Closes a servo motor's frame, holds the rear bearing, carries the encoder. Millimetres; z rearward from the mounting face, y up. 12,000 a year, IP65.

- Frame: face z 63.5, bore 116.06, dowel 3 x 8 at radius 62.6, -40°. Four M5 bolts, radius 63.5, 33.5° + 90° steps, 9 mm seals at z 66.5. O-ring 115 x 1.5 in the frame's mouth, bearing on the register from z 61.5 to 63.5.
- Bearing 35 x 11 from z 56.6, 258 N radial; springs behind it, 1.4 high, 177 N. A 15 mm hub passes.
- Potted winding, diameter 71 to 110, to z 65.8; wires at top, 21 wide, to z 60.5.
- Encoder holder at z 71: bore 40.1; M3 at radius 25, 30/150/240/300°; peg 2.4 at radius 26.8, 205°.
- Cover at z 71, its gasket squeezed to 1.2 on that face: M3 at (±25.5, 57.8), repeated on four sides; 3.15 pegs at (±33.2, 0).
- Rubber cable bush 10, squeezed into a 9.4 bed, z 71.6, y 63.5 to 72; collar 11.4, y 65.6 to 68.6.
- M4 earth screws (±42, 18); 7 mm wire bush (-7, 50.5).
- 13 mm screw heads pass at ±51.3.

The bearing has to sit inside the winding, so the bracket is a plate with a boss reaching forward. A380 die casting forms the boss, the hollow round it and half the cable's bed in one piece.

The boss is 43 mm across, which leaves 4 mm of wall round the bearing, and four 3 mm gussets tie it to the plate. The hollow's floor lies at z 66.3, 0.5 mm clear of the resin. The bearing seat ends at z 69.0, which gives the springs their 1.4 mm.

The front register and bearing seat are turned first. The 40 mm encoder pilot is then turned with the part held on that register, so disc and read head share the shaft's axis.

A notch 23 mm wide lets the wires cross the register. A hump 27 mm wide makes room for the cable bush, and the corners are scooped for the screw heads.

The part in build123d (millimetres):

```python
"""Rear bracket."""

import math
from build123d import *

UP = (Align.CENTER, Align.CENTER, Align.MIN)


def polar(r, degrees):
    return r * math.cos(math.radians(degrees)), r * math.sin(math.radians(degrees))


def lean(height, degrees):
    """How far a drafted wall moves over its height."""
    return height * math.tan(math.radians(degrees))


FLANGE_SIDE = 123
LEAD_IN = 0.5
BODY_HALF, CROWN_R = FLANGE_SIDE / 2, 700
SCOOP_WALL, SCOOP_R, EDGE_R = 42.5, 12, 2
HUMP_W, HUMP_TOP = 27, 72
FRAME_END_Z = 63.5
BRACKET_END_Z = 71
BRACKET_DRAFT = 1.5
CORE_DRAFT = 3
TIE_R = 63.5
TIE_ANGLE = 33.5
TIE_HOLE, TIE_SEAT_D, TIE_SEAT_Z = 5.5, 10, 66.5
TIE_HOLES = [polar(TIE_R, TIE_ANGLE + 90 * k) for k in range(4)]
DOWEL_AT = polar(62.6, -40)
DOWEL_D = 3
DOWEL_HOLE_DEPTH = 4.5
PIN_GRIP = 0.02  # holes for pressed pins are reamed so much under size
REAR_BEARING, REAR_BEARING_Z = (15, 35, 11, 21.4), 56.6
REAR_BEARING_END_Z = REAR_BEARING_Z + REAR_BEARING[2]
REAR_SEAT_D = REAR_BEARING[1] + 0.01
WAVE_FITTED = 1.4
REAR_REGISTER_Z = 59
REGISTER_PLAY = 0.07
FRAME_BORE = 116.06
HOLLOW_D, HOLLOW_FLOOR_Z, REAR_HUB_D, REAR_HUB_Z = 111, 66.3, 43, 57.2
PILOT_D, PILOT_H, HUB_HOLE, PEG_HOLE_DEPTH = 40, 1.5, 17, 2.5
GUSSET_REACH, GUSSET_W = 33, 3
WIRE_NOTCH_W, WIRE_NOTCH_END_Z = 23, 61
EARTH_HOLE_AT, EARTH_HOLE_D = (-7, 50.5), 7  # the lug passes once the bush is out
LUG_SCREWS = [(-42, 18), (42, 18)]
LUG_SCREW_D = 4
SCREW_D = 3
BOARD_SCREW_R = 25
BOARD_SCREWS = [polar(BOARD_SCREW_R, a) for a in (30, 150, 240, 300)]
BOARD_PEGS = [polar(26.8, a) for a in (205, 335)]
HOLDER_PEG_AT, HOLDER_PEG_HOLE = BOARD_PEGS[0], 2.5
COVER_WALL = 2
GASKET_GAP = 1.2
INSIDE_R = 1
COVER_PEGS = [(-33.2, 0), (33.2, 0)]
COVER_PEG_HOLE = 3.3
COVER_SCREW_AT = (25.5, 57.8)
COVER_SCREWS = [Rot(0, 0, 90 * k) * Pos(side * COVER_SCREW_AT[0], COVER_SCREW_AT[1]) for k in range(4) for side in (-1, 1)]
BUSH_D = 9.4
BUSH_Y = 63.5
BUSH_COLLAR_D = 11.4
BUSH_COLLAR = (65.6, 68.6)
BUSH_Z, TROUGH_D, TROUGH_END = BRACKET_END_Z + GASKET_GAP / 2, 5.5, 56


def turned(*points):
    """A half section of (radius, z) points, ready to revolve about Z."""
    with BuildSketch(Plane.XZ) as section:
        Polygon(*points, align=None)
    return section.sketch


def body_outline(z, inset=0.0, hump=False):
    """Four crowned sides, with the corners scooped out for the key of the mounting bolts."""
    with BuildSketch(Plane.XY.offset(z)) as outline:
        Circle(FLANGE_SIDE)
        for side in PolarLocations(CROWN_R - BODY_HALF, 4).local_locations:
            with Locations(side):
                Circle(CROWN_R - inset, mode=Mode.INTERSECT)
        with GridLocations(2 * BODY_HALF, 2 * BODY_HALF, 2, 2):
            scoop = 2 * (BODY_HALF - SCOOP_WALL + inset)
            RectangleRounded(scoop, scoop, SCOOP_R + inset, mode=Mode.SUBTRACT)
        fillet([v for v in outline.vertices() if max(abs(v.X), abs(v.Y)) > SCOOP_WALL + SCOOP_R + 1], max(EDGE_R - inset, INSIDE_R))
        if hump:
            Rectangle(HUMP_W - 2 * inset, HUMP_TOP - inset, align=(Align.CENTER, Align.MIN))
            corners = outline.vertices().filter_by(lambda v: abs(v.X) < HUMP_W and v.Y > 0).group_by(Axis.Y)
            fillet(corners[0], EDGE_R + inset)
            fillet(outline.vertices().group_by(Axis.Y)[-1], max(EDGE_R / 2 - inset, 0.6) if inset < COVER_WALL else INSIDE_R)
    return outline.sketch


def drafted_body(z0, z1, inset, draft):
    with BuildPart() as body:
        loft([body_outline(z0, inset, hump=True), body_outline(z1, inset + lean(z1 - z0, draft), hump=True)], ruled=True)
    return body.part


def bush_section():
    with BuildSketch(Plane.XY.offset(BUSH_Z)) as section:
        Polygon((0, BUSH_Y), (BUSH_D / 2, BUSH_Y), (BUSH_D / 2, BUSH_COLLAR[0]), (BUSH_COLLAR_D / 2, BUSH_COLLAR[0] + 0.3),
                (BUSH_COLLAR_D / 2, BUSH_COLLAR[1] - 0.3), (BUSH_D / 2, BUSH_COLLAR[1]), (BUSH_D / 2, HUMP_TOP + 1), (0, HUMP_TOP + 1), align=None)
    return section.sketch


def cable_way():
    """The bed of the encoder cable's bush, half in the bracket and half in the cover, and a trough for the cores."""
    axis = Axis((0, 0, BUSH_Z), (0, 1, 0))
    with BuildPart() as way:
        revolve(bush_section(), axis)
        with BuildSketch(Plane.XY.offset(BUSH_Z)):
            Polygon((0, TROUGH_END - TROUGH_D), (TROUGH_D / 2, TROUGH_END), (TROUGH_D / 2, BUSH_Y - 2), (BUSH_D / 2, BUSH_Y), (0, BUSH_Y), align=None)
        revolve(axis=axis)
    return way.part


def bracket_hollow():
    """The room for the coil ends, round the bearing hub and its gussets."""
    front_z = REAR_HUB_Z - 1
    outer, inner = HOLLOW_D / 2 - lean(HOLLOW_FLOOR_Z - REAR_REGISTER_Z, CORE_DRAFT), REAR_HUB_D / 2 + lean(HOLLOW_FLOOR_Z - REAR_HUB_Z, CORE_DRAFT)
    spread = lean(HOLLOW_FLOOR_Z - front_z, CORE_DRAFT)
    with BuildPart() as hollow:
        revolve(turned((inner, HOLLOW_FLOOR_Z), (inner - spread, front_z), (outer + spread, front_z), (outer, HOLLOW_FLOOR_Z)), Axis.Z)
        fillet(hollow.edges().group_by(Axis.Z)[-1], 0.8)
        with BuildSketch(Plane.XY.offset(HOLLOW_FLOOR_Z)):
            with PolarLocations((REAR_SEAT_D / 2 + GUSSET_REACH) / 2, 4):
                RectangleRounded(GUSSET_REACH - REAR_SEAT_D / 2, GUSSET_W, 1.2)
        extrude(amount=REAR_REGISTER_Z - HOLLOW_FLOOR_Z, taper=CORE_DRAFT, mode=Mode.SUBTRACT)
    return hollow.part


def wire_notch():
    """Where the power wires cross the bracket's register."""
    with BuildPart() as notch:
        with BuildSketch(Plane.XY.offset(WIRE_NOTCH_END_Z)):
            with Locations((0, HOLLOW_D / 2)):
                Rectangle(WIRE_NOTCH_W, 8)
        extrude(amount=-4, taper=-CORE_DRAFT)
    return notch.part


register, seat, c = (FRAME_BORE - REGISTER_PLAY) / 2, REAR_SEAT_D / 2, LEAD_IN
floor, top = REAR_BEARING_END_Z + WAVE_FITTED, BRACKET_END_Z + PILOT_H
with BuildPart() as bracket:
    add(drafted_body(FRAME_END_Z, BRACKET_END_Z, 0, BRACKET_DRAFT))
    # Register, bearing hub, and the pilot for the encoder
    revolve(turned((0, REAR_HUB_Z), (REAR_HUB_D / 2 + 1, REAR_HUB_Z), (REAR_HUB_D / 2 + 1, REAR_REGISTER_Z), (register - c, REAR_REGISTER_Z),
                   (register, REAR_REGISTER_Z + c), (register, FRAME_END_Z), (0, FRAME_END_Z)), Axis.Z)
    revolve(turned((0, BRACKET_END_Z), (PILOT_D / 2, BRACKET_END_Z), (PILOT_D / 2, top - c), (PILOT_D / 2 - c, top), (0, top)), Axis.Z)
    add([bracket_hollow(), wire_notch(), cable_way()], mode=Mode.SUBTRACT)
    revolve(turned((0, REAR_HUB_Z), (seat + c, REAR_HUB_Z), (seat, REAR_HUB_Z + c), (seat, floor), (HUB_HOLE / 2, floor),
                   (HUB_HOLE / 2, top), (0, top)), Axis.Z, mode=Mode.SUBTRACT)
    with Locations(Pos(0, 0, BRACKET_END_Z)):
        with Locations(*TIE_HOLES):
            CounterBoreHole(TIE_HOLE / 2, TIE_SEAT_D / 2, BRACKET_END_Z - TIE_SEAT_Z)
        with Locations(*COVER_SCREWS, *BOARD_SCREWS):
            Hole(SCREW_D / 2)
        with Locations(*LUG_SCREWS):
            Hole(LUG_SCREW_D / 2)
        with Locations(EARTH_HOLE_AT):
            Hole(EARTH_HOLE_D / 2)
        with Locations(*COVER_PEGS):
            Hole(COVER_PEG_HOLE / 2, PEG_HOLE_DEPTH)
        with Locations(HOLDER_PEG_AT):
            Hole(HOLDER_PEG_HOLE / 2, PEG_HOLE_DEPTH)
    with Locations((*DOWEL_AT, FRAME_END_Z)):
        Cylinder((DOWEL_D - PIN_GRIP) / 2, DOWEL_HOLE_DEPTH, align=UP, mode=Mode.SUBTRACT)

result = bracket.part
```
